Please design the piece that backs the pipe right beside the cut in our pile saw. Take the blade's plane as z = 0 and the seat's centre line as x = 0, with y pointing away from the pipe.

The blade's kerf is 8 mm wide, so it reaches z = 4. Four spacers, 28 mm across and tapped M10, end at z = 19; they stand at x ±118, y 82 and x ±68, y 118. Two steel blocks behind you have their faces at y = 145, from x 82 to 140 on each side, and start at z = 11. The main seat farther up has a V whose flanks fall 38.2° from the x axis and would meet at y = 131.7. Yours must line up with it for pipes of 160 to 305 mm. Each flank takes about 5.5 kN. The blade may wander, and seawater and chips are everywhere. We need eight a year.

A blade that wanders will touch this piece first, so it must not chip carbide teeth. That rules out steel. Acetal is cut harmlessly and doesn't mind seawater. It is laser-cut from 10 mm plate, which leaves 5 mm to the kerf when it lies on the spacers.

The flanks run from x = 25 to x = 114 before rounding. A 160 mm pipe touches at x = 49 and a 305 mm pipe at x = 94, so both lie on straight flank. The root is cut off flat at y = 112, and the noses are rounded by 10 mm.

The rear edge is straight at y = 145 and butts on the steel blocks, so the grip goes into them and not into the screws. The four 11 mm holes are countersunk to 22.4 mm on the blade's side. No screw head stands out there, and 4.3 mm of plate remains under each cone.

CAD program (CadQuery, mm):

```python
"""Seat lip. The pad next to the blade, which backs the pipe at the cut.

Drawn turned over: z = 0 here is the face on the spacers, 19 mm from the blade's plane, and z runs toward the blade. x and y are the brief's.
"""

import cadquery as cq

SEAT_REAR = 145
SEAT_V = [(25, 112, 6), (114, 42, 10), (140, 55, 10)]  # takes 160 to 305
SEAT_SCREWS = [(s * x, y) for s in (-1, 1) for x, y in ((118, 82), (68, 118))]
LIP_T = 10
CLEAR = {6: 6.6, 8: 9, 10: 11, 12: 13.5, 16: 17.5, 20: 21}
SINK = {10: 22.4}  # ISO 10642


def both(points):
    """The points, and their mirror images in x."""
    return [*points, *[(-p[0], *p[1:]) for p in reversed(points)]]


corners = both([*SEAT_V, (SEAT_V[-1][0], SEAT_REAR, 8)])

pad = cq.Workplane("XY").polyline([(x, y) for x, y, r in corners]).close().extrude(LIP_T)
for x, y, r in corners:
    pad = pad.edges("|Z").edges(cq.selectors.BoxSelector((x - 0.1, y - 0.1, 0), (x + 0.1, y + 0.1, LIP_T))).fillet(r)

result = (
    pad.faces(">Z")
    .workplane(origin=(0, 0, LIP_T))
    .pushPoints(SEAT_SCREWS)
    .cskHole(CLEAR[10], SINK[10], 90)
)
```
